- Fixed foot of a six-axis robot arm. Datum: its vertical axis at the pedestal's top; X forward, Y left, Z up; mm.
- Pedestal: four M10 on a 180 square; 8 mm dowels at (62, −90) and (−62, 90).
- Drive case Ø204, lowered in from above, seats at Z 190; below that it is Ø178, with a lug 84 wide in front, down to Z 137. It is held by twelve M6 on Ø193, none within 45 of the X axis; 6 mm dowel at (0, 96.5). Its motor hangs at X 60, 80 square down to Z 37 and Ø44 from there to Z 9; the flange corners reach 105.4 from the axis. Grease plug on the left at Z 162.
- Shoulder turns above Z 234; a lip seal Ø222 wipes it.
- Rear panel 114 × 178, centred at X −146, Z 121; ten M4.
- Floor plate Ø191, six M4 on Ø181, top at Z 6.
- Stop post at X −132: foot 84 × 15.9 × 16 on Z 200, two M8 64 apart; 13 kN sideways at Z 246.
- 700 Nm tilting, 400 Nm twisting. Coolant mist, knocks. 500 a year.

A hollow barrel with a box on its back suits a sand casting round one core: A356, heat treated to T6, cast on its side with 1.5° of draft. It is then milled on top, foot, back and left.

The barrel is Ø228 with a 7 mm wall. Above the ledge the wall is 10 mm, to carry the lip seal and feed metal round from the risers. That leaves a mouth of Ø208, which the motor's corners at 105.4 would foul, so a way 84 wide is opened in front to Ø213.5. The 12 mm ledge that carries the drive case is left out within 45 mm of the centreline, for the same motor to pass.

The foot is 206 square and relieved 5 mm between four corner pads, so it stands on its bolts.

The stop post's foot lies in a pocket. Its end takes the crash at 13,000 / (15.9 × 16) = 51 MPa, so the screws need only hold the moment.

CAD program (build123d, mm):

```python
"""Base."""

import math
from collections import namedtuple
from functools import cache
from build123d import *

DRAFT = math.tan(math.radians(1.5))  # flat sides of the castings lean in from the parting
STOCK = 2.5  # on the faces of castings that are machined
BREAK = 0.5  # lead-in on pilots, seats and shaft ends, and chamfer on the cut edges that a hand meets
SIDES = (1, -1)  # left, right
PITCH = {3: 0.5, 4: 0.7, 5: 0.8, 6: 1, 8: 1.25, 12: 1, 16: 1.5}
CLEAR = {3: 3.4, 4: 4.5, 5: 5.5, 6: 6.6, 8: 9, 10: 11}
DOWEL_LONG = {3: 8, 4: 10, 6: 16}
MARK_WIDE, MARK_DEEP, MARK_LONG = 4, 1.5, 10  # a notch on either side of each joint; a 4 mm key lies in both when the axis is at its zero


def polar(r, angle):
    return r * math.cos(math.radians(angle)), r * math.sin(math.radians(angle))


def ring(circle, count, first=0, at=(0, 0)):
    return [(at[0] + u, at[1] + v) for u, v in (polar(circle / 2, first + 360 * k / count) for k in range(count))]


def grid(across, high, at=(0, 0)):
    return [(at[0] + a * across / 2, at[1] + b * high / 2) for a in SIDES for b in SIDES]


Bolts = namedtuple("Bolts", "circle count size first", defaults=[0])
BASE_R, BASE_TOP, BASE_WALL, BARREL_FOOT = 114, 232, 7, 10
FOOT, FOOT_HIGH, FOOT_BOLTS, FOOT_DOWELS = 206, 26, 180, [(62, 90), (-62, -90)]
FOOT_SEAT = 22  # takes the washer ISO 7089 M10
FOOT_RELIEF = (104, 5)  # each side is relieved between the four corner pads
BOX_BACK, BOX_MIDDLE, BOX_BLEND = -146, 121, 6
BOX_ROWS = [(-60, 105, 73, 44), (-112, 105, 73, 44), (-134, 100, 68, 41), (BOX_BACK - 10, 89, 57, 35)]  # x, half height, half width, corner
PANEL, PANEL_RIM = (114, 178, 35), 11
PANEL_SCREWS = [*grid(103, 100), *grid(103, 0)[::2], *grid(86, 150)[::2], *grid(44, 167)[1::2]]
BASE_FLOOR, FLOOR_HOLE, FLOOR_RECESS, FLOOR_BOLTS = 14, 170, (192, 6), Bolts(181, 6, 4, 30)
LEDGE, LEDGE_THICK, LEDGE_IN, LEDGE_GAP = 190, 12, 181, 45
BASE_MOUTH = 208  # above the ledge the wall is thicker: it carries the joint seal, and leads metal round from the risers
MOTOR_WAY = (213.5, 84)  # diameter and width of the way in front, through which the J1 motor is lowered in
GEAR_CASE = 204
GEAR_CASE_BOLTS = Bolts(193, 16, 6, 11.25)
CASE_PIN = (6, (0, GEAR_CASE_BOLTS.circle / 2))
INLET_Z = 162
PLUG_D = 14
PLUG_HEAD = (18, 1.5)
JOINT_SEAL, JOINT_SEAL_SEAT = (210, 222, 8.4), 6  # its lip wipes the shoulder's underside
STOP_X, STOP_FLOOR, STOP_THICK, STOP_PLAY = -132, 200, 15.88, 0.15
STOP_FOOT = (84, 16)
STOP_SCREWS = 64
STOP_LUG, STOP_BOSS = (104, 195, 226, 14), (-141, 20, 186)  # lug: width, underside, top, corner; under each screw: back, width, underside


def level(z, way=1, x=0, y=0):
    """A face that looks up (1) or down (-1)."""
    return Plane((x, y, z), x_dir=(1, 0, 0), z_dir=(0, 0, way))


def flank(side, y, x=0, z=0, way=1):
    """A face y out on that side, which looks outward (1) or inward (-1); its second axis points up."""
    return Plane((x, side * y, z), x_dir=(-side * way, 0, 0), z_dir=(0, side * way, 0))


def front(x, way=1, y=0, z=0):
    """A face that looks forward (1) or back (-1); its second axis points up."""
    return Plane((x, y, z), x_dir=(0, way, 0), z_dir=(way, 0, 0))


def outline(corners):
    """A flat face through corners (u, v) or (u, v, radius)."""
    with BuildSketch() as sketch:
        Polygon(*[c[:2] for c in corners], align=None)
        for u, v, r in [c for c in corners if len(c) > 2 and c[2]]:
            fillet(sketch.vertices().sort_by_distance((u, v, 0))[0], r)
    face = sketch.face()
    return face if face.normal_at().Z > 0 else -face


def oblong(u0, u1, v0, v1, r=0):
    return outline([(u0, v0, r), (u1, v0, r), (u1, v1, r), (u0, v1, r)])


def slab(across, high, r=0, inset=0, at=(0, 0)):
    u, v = across / 2 - inset, high / 2 - inset
    return oblong(at[0] - u, at[0] + u, at[1] - v, at[1] + v, max(r - inset, 0))


def slot(a, b, wide):
    return egg((*a, wide / 2), (*b, wide / 2))


def spots(bolts, at=(0, 0)):
    return ring(bolts.circle, bolts.count, bolts.first, at)


def egg(first, second, inset=0):
    """The flat face round two circles (u, v, radius)."""
    (u0, v0, r0), (u1, v1, r1) = first, second
    along, spread = math.degrees(math.atan2(v1 - v0, u1 - u0)), math.degrees(math.acos((r0 - r1) / math.hypot(u1 - u0, v1 - v0)))
    a, b = ([Vector(u, v) + Vector(polar(r - inset, t)) for t in turns] for u, v, r, turns in
            ((*first, (along + spread, along + 180, along - spread)), (*second, (along - spread, along, along + spread))))
    return Face(Wire([Edge.make_three_point_arc(*a), Edge.make_line(a[2], b[0]), Edge.make_three_point_arc(*b), Edge.make_line(b[2], a[0])]))


def disc(d, u=0, v=0):
    return Face(Wire.make_circle(d / 2, Plane((u, v, 0))))


def prism(face, plane, start, end, mode=Mode.ADD, taper=0):
    """Extrudes a flat face from start to end above the plane."""
    extrude(plane.offset(start) * face, abs(end - start), dir=plane.z_dir * math.copysign(1, end - start), taper=taper, mode=mode)


def spun(corners, plane=Plane.XY, mode=Mode.ADD):
    """Revolves a half section (radius, height) about the plane's normal."""
    revolve(plane.location * (Plane.XZ * outline(corners)), Axis(plane.origin, plane.z_dir), mode=mode)


def drafted(half, deep, r, v=0, slope=DRAFT):
    """A section that is widest on the parting (u = 0) and leans in toward both mould halves, with round corners."""
    lean = half - deep * slope
    return outline([(0, v - half), (deep, v - lean, r), (deep, v + lean, r), (0, v + half), (-deep, v + lean, r), (-deep, v - lean, r)])


def even(rows, step):
    """Rows at even steps, on curves that pass through the given ones and never overshoot them."""
    rates = [[(v - u) / (b[0] - a[0]) for u, v in zip(a, b)] for a, b in zip(rows, rows[1:])]
    flat = [1] + [0] * (len(rows[0]) - 1)
    slopes = [flat, *([2 * p * q / (p + q) if p * q > 0 else 0 for p, q in zip(a, b)] for a, b in zip(rates, rates[1:])), flat]
    count, out = round((rows[-1][0] - rows[0][0]) / step), []
    for i in range(count + 1):
        s = rows[0][0] + (rows[-1][0] - rows[0][0]) * i / count
        k = max(j for j in range(len(rows) - 1) if rows[j][0] <= s + 1e-9)
        h = rows[k + 1][0] - rows[k][0]
        t = (s - rows[k][0]) / h
        out.append([(1 + 2 * t) * (1 - t) ** 2 * a + t * (1 - t) ** 2 * h * p + t * t * (3 - 2 * t) * b + t * t * (t - 1) * h * q
                    for a, b, p, q in zip(rows[k], rows[k + 1], slopes[k], slopes[k + 1])])
    return out


def lofted(sections):
    return Solid.make_loft([s.outer_wire() for s in sections])


def seam(part, first, second):
    """The edges of a part along which two sets of the shapes that made it meet."""
    lies = lambda shapes, at: any(shell.distance_to(at) < 0.01 for shape in shapes for shell in shape.shells())
    return [edge for edge in part.edges() if all(lies(shapes, edge @ t) for shapes in (first, second) for t in (0.3, 0.7))]


def roof(plane, half, height, along="u"):
    """All that lies beyond a drafted face: it stands height above the plane at the parting and falls away along the pull."""
    corners = [(0, height), (half, height - half * DRAFT), (half, height + 80), (-half, height + 80), (-half, height - half * DRAFT)]
    across = plane.x_dir if along == "u" else plane.y_dir
    prism(outline(corners), Plane(plane.origin, x_dir=across, z_dir=across.cross(plane.z_dir)), -700, 700, Mode.SUBTRACT)


def rod(d, plane, start, end, mode=Mode.ADD, at=(0, 0)):
    prism(disc(d, *at), plane, start, end, mode)


Skim = namedtuple("Skim", "plane")  # a faced surface
Seat = namedtuple("Seat", "plane d depth cored lead at", defaults=[0, BREAK, (0, 0)])  # a round seat, opened from the cored size
Bore = namedtuple("Bore", Seat._fields, defaults=[0, BREAK, (0, 0)])  # a seat of H7, finished with the boring head
Pocket = namedtuple("Pocket", "plane face depth above", defaults=[0])
Profile = namedtuple("Profile", "plane face depth")  # all outside the face is cut away
Break = namedtuple("Break", "plane face mouth", defaults=[False])  # a chamfer along this outline: the edge of a faced surface, or the mouth of a pocket
Holes = namedtuple("Holes", "plane spots d depth kind above", defaults=["through", 0])  # through, sink, tap, tap through, ream, ream through
Undercut = namedtuple("Undercut", "plane d depth hole")  # the back of a wall, faced through its hole
POINT = math.tan(math.radians(20))  # of a 140 degree drill


def hole_section(d, depth, kind, above):
    r = d / 2
    if kind in ("tap", "ream"):
        core, deeper = ((d - PITCH[d]) / 2, depth + 2.5 * PITCH[d]) if kind == "tap" else (r - 0.1, depth + 1)
        return [(0, above + 0.1), (r, above + 0.1), (r, -depth), (core, -depth), (core, -deeper), (0, -deeper - core * POINT)]
    end = depth + 0.1 * (kind != "sink")
    return [(0, above + 0.1), (r, above + 0.1), (r, -end), (0, -end)]


def edge_break(cut):
    """The ring that a chamfer takes off round an outline."""
    inner, outer = (cut.face.outer_wire().offset_2d(by, Kind.INTERSECTION) for by in (-2 * BREAK, 2 * BREAK))
    with BuildPart() as waste:
        prism(Face(outer), cut.plane, BREAK, -3 * BREAK)
        add(Solid.make_loft([cut.plane.offset(BREAK) * inner, cut.plane.offset(-3 * BREAK) * outer], True), mode=Mode.SUBTRACT)
    return waste.part


def machined(cuts):
    for cut in cuts:
        if isinstance(cut, Skim):
            prism(slab(1500, 1500), cut.plane, 0, 40, Mode.SUBTRACT)
        elif isinstance(cut, (Seat, Bore)):
            r, mouth = cut.d / 2, cut.plane.shift_origin(cut.plane.from_local_coords(cut.at))
            lead = [(r + cut.lead, 0), (r, -cut.lead)] if cut.lead else []
            spun([(0, 3), (r + cut.lead, 3), *lead, (r, -cut.depth), (0, -cut.depth)] if not cut.lead else [(0, 0), *lead, (r, -cut.depth), (0, -cut.depth)], mouth, Mode.SUBTRACT)
        elif isinstance(cut, Pocket):
            prism(cut.face, cut.plane, cut.above, -cut.depth, Mode.SUBTRACT)
        elif isinstance(cut, Undercut):
            rod(cut.d, cut.plane, 0, -cut.depth, Mode.SUBTRACT)
        elif isinstance(cut, Break) and cut.mouth:
            prism(cut.face, cut.plane, -BREAK, 3 * BREAK, Mode.SUBTRACT, -45)
        elif isinstance(cut, Break):
            add(edge_break(cut), mode=Mode.SUBTRACT)
        elif isinstance(cut, Profile):
            prism(Face(slab(600, 600).outer_wire(), [cut.face.outer_wire()]), cut.plane, 0, -cut.depth, Mode.SUBTRACT)
        else:
            tool = Solid.revolve(Plane.XZ * outline(hole_section(cut.d, cut.depth, cut.kind, cut.above)), 360, Axis.Z)
            add([cut.plane.location * Pos(*spot) * tool for spot in cut.spots], mode=Mode.SUBTRACT)


def tapped(plane, bolts, depth, kind="tap", at=(0, 0)):
    return Holes(plane, spots(bolts, at), bolts.size, depth, kind)


def pinned(plane, size, through=0):
    """The hole that a dowel (diameter, place) is pressed half-way into, or the one through the flange that it clocks."""
    d, spot = size
    return Holes(plane, [spot], d, through or DOWEL_LONG[d] / 2, "ream through" if through else "ream")


def zero_mark(plane, edge, angle):
    """A notch in a face, which runs in from the joint's edge at that angle."""
    ends = [tuple(Vector(edge) + Vector(polar(along, angle)))[:2] for along in (-MARK_WIDE / 2, MARK_LONG)]
    return Pocket(plane, slot(*ends, MARK_WIDE), MARK_DEEP, 2.5)


def connector_box(wall=0):
    return [front(x) * drafted(h - wall, w - wall, r - wall, BOX_MIDDLE) for x, h, w, r in even(BOX_ROWS[::-1], 8)]


def foot_outline():
    return drafted(FOOT / 2 + 1, FOOT / 2, 13).rotate(Axis.Z, 90)


def stop_lug():
    wide, _, top, corner = STOP_LUG
    edge, low = top - wide / 2 * DRAFT, STOP_BOSS[2]
    return outline([(-wide / 2, low), (wide / 2, low), (wide / 2, edge, corner), (0, top), (-wide / 2, edge, corner)])


def panel_seat():
    """The faced back of the connector box and of the lug on it."""
    _, h, w, r = next(row for row in even(BOX_ROWS[::-1], 2) if round(row[0]) == BOX_BACK)
    with BuildSketch() as sketch:
        add([drafted(h, w, r, BOX_MIDDLE), stop_lug()])
    return sketch.face()


@cache
def base_skin():
    with BuildPart() as foot:
        prism(foot_outline(), Plane.XY, -10, FOOT_HIGH + 5)
        roof(level(0), FOOT, FOOT_HIGH + 4, "v")
    with BuildPart() as skin:
        spun([(0, BARREL_FOOT - 6), (BASE_R - 16, BARREL_FOOT - 6), (BASE_R, BARREL_FOOT + 2, 2), (BASE_R, BASE_TOP - 30, 100), (BASE_R + 2, BASE_TOP - 10, 60),
              (BASE_R + 2, BASE_TOP + 10), (0, BASE_TOP + 10)])
        drum, box = skin.part, lofted(connector_box())
        add(box)
        fillet(seam(skin.part, [drum], [box]), BOX_BLEND)
        add(foot.part)
        prism(stop_lug(), front(0), BOX_BACK - 8, 24 - BASE_R)
        roof(level(BASE_TOP), BASE_R + 10, STOCK + BASE_R * DRAFT, "v")
        roof(level(0, -1), BASE_R + 10, STOCK + FOOT / 2 * DRAFT, "v")
        roof(front(BOX_BACK, -1), BASE_R, STOCK + PANEL[0] / 2 * DRAFT)
    return skin.part


PANEL_FACE = front(BOX_BACK, -1, z=BOX_MIDDLE)
CASE_SPOTS = [(u, v) for u, v in spots(GEAR_CASE_BOLTS) if abs(v) > LEDGE_GAP]
STOP_SPOTS = grid(0, STOP_SCREWS, (STOP_X, 0))[:2]


def stop_sole(play=0):
    """The round-ended outline of the stop post's foot, along its first axis."""
    r = STOP_THICK / 2 + STOP_PLAY
    return slot((r - STOP_FOOT[0] / 2, 0), (STOP_FOOT[0] / 2 - r, 0), 2 * (r + play))


@cache
def base_room():
    inside = BASE_R - BASE_WALL
    with BuildPart() as ledge:
        spun([(LEDGE_IN / 2, LEDGE - LEDGE_THICK), (inside - 4, LEDGE - LEDGE_THICK), (inside + 3, LEDGE - LEDGE_THICK - 7), (inside + 3, LEDGE + 11), (GEAR_CASE / 2 - STOCK, LEDGE + 5),
              (GEAR_CASE / 2 - STOCK, LEDGE + STOCK), (LEDGE_IN / 2, LEDGE + STOCK)])
        prism(slab(300, 2 * LEDGE_GAP), Plane.XY, 0, BASE_TOP, Mode.SUBTRACT)
    with BuildPart() as lug:
        (wide, under, _, _), (back, boss, low) = STOP_LUG, STOP_BOSS
        prism(oblong(BOX_BACK - 10, 0, -wide / 2, wide / 2), Plane.XY, under, BASE_TOP)
        for _, y in STOP_SPOTS:
            prism(oblong(back, STOP_X + boss / 2, y - boss / 2, y + boss / 2, 8), Plane.XY, low, under)
        rod(2 * inside + 0.5, Plane.XY, low, BASE_TOP, Mode.SUBTRACT)
    with BuildPart() as motor_way:
        rod(MOTOR_WAY[0], Plane.XY, LEDGE - LEDGE_THICK - 5, BASE_TOP + 8)
        prism(oblong(0, BASE_R, -MOTOR_WAY[1] / 2, MOTOR_WAY[1] / 2), Plane.XY, 0, BASE_TOP + 10, Mode.INTERSECT)
    with BuildPart() as room:
        add(lofted(connector_box(BASE_WALL)))
        prism(slab(300, 500), front(BOX_BACK), -20, 11, Mode.SUBTRACT)
        spun([(0, -8), (FLOOR_HOLE / 2, -8), (FLOOR_HOLE / 2, BASE_FLOOR), (inside, BASE_FLOOR, 8), (inside, LEDGE - LEDGE_THICK), (BASE_MOUTH / 2, LEDGE), (BASE_MOUTH / 2, BASE_TOP + 8), (0, BASE_TOP + 8)])
        add(motor_way.part)
        prism(slab(*PANEL, PANEL_RIM), PANEL_FACE, 8, -14)
        add(ledge.part, mode=Mode.SUBTRACT)
        add(lug.part, mode=Mode.SUBTRACT)
    return room.part


FOOT_SPOTS = grid(FOOT_BOLTS, FOOT_BOLTS)
FOOT_HOLES, FOOT_SEATS = Holes(level(FOOT_HIGH + 3), FOOT_SPOTS, CLEAR[10], FOOT_HIGH + 7), Holes(level(FOOT_HIGH - 2), FOOT_SPOTS, FOOT_SEAT, 0, "sink", 6)
FOOT_RELIEFS = [slab(56, FOOT_RELIEF[0], 10, at=(FOOT / 2 - 5, 0)).rotate(Axis.Z, angle) for angle in range(0, 360, 90)]
INLET_FACE = flank(1, BASE_R - 1, z=INLET_Z)
POST_SEAT = [Pocket(level(STOP_LUG[2], x=STOP_X), stop_sole(STOP_PLAY).rotate(Axis.Z, 90), STOP_LUG[2] - STOP_FLOOR, 1), Holes(level(STOP_FLOOR), STOP_SPOTS, 8, STOP_FLOOR - STOP_BOSS[2], "tap through"),
             Break(level(STOP_LUG[2] - 1.2, x=STOP_X), stop_sole(STOP_PLAY).rotate(Axis.Z, 90), True)]
BASE_CUTS = [
    Skim(level(0, -1)),
    Break(level(0, -1), foot_outline()),
    Seat(level(0, -1), *FLOOR_RECESS, FLOOR_HOLE),
    *[cut for relief in FOOT_RELIEFS for cut in (Pocket(level(0, -1), relief, FOOT_RELIEF[1]), Break(level(0, -1), relief, True))],
    tapped(level(FLOOR_RECESS[1], -1), FLOOR_BOLTS, BASE_FLOOR - FLOOR_RECESS[1] + 1, "tap through"),
    Holes(level(0, -1), FOOT_DOWELS, 8, 9, "ream"),
    Skim(level(BASE_TOP)),
    Break(level(BASE_TOP), disc(2 * (BASE_R + 2))),
    Seat(level(LEDGE + 7), GEAR_CASE, 7, LEDGE_IN, 0),
    Holes(level(LEDGE), CASE_SPOTS, GEAR_CASE_BOLTS.size, LEDGE_THICK + 1, "tap through"),
    pinned(level(LEDGE), CASE_PIN),
    Seat(level(BASE_TOP), JOINT_SEAL[1], JOINT_SEAL_SEAT, BASE_MOUTH),
    Holes(INLET_FACE, [(0, 0)], PLUG_HEAD[0] + 1, 0, "sink", 2),
    Holes(INLET_FACE, [(0, 0)], PLUG_D, BASE_WALL + 1),
    zero_mark(flank(1, BASE_R + 2), (0, BASE_TOP), -90),
    Skim(PANEL_FACE),
    Break(front(BOX_BACK, -1), panel_seat()),
    Holes(PANEL_FACE, PANEL_SCREWS, 4, 7.5, "tap")]

with BuildPart() as base:
    add(base_skin())
    add(base_room(), mode=Mode.SUBTRACT)
    machined([FOOT_HOLES, *BASE_CUTS, FOOT_SEATS, *POST_SEAT])

result = base.part
```
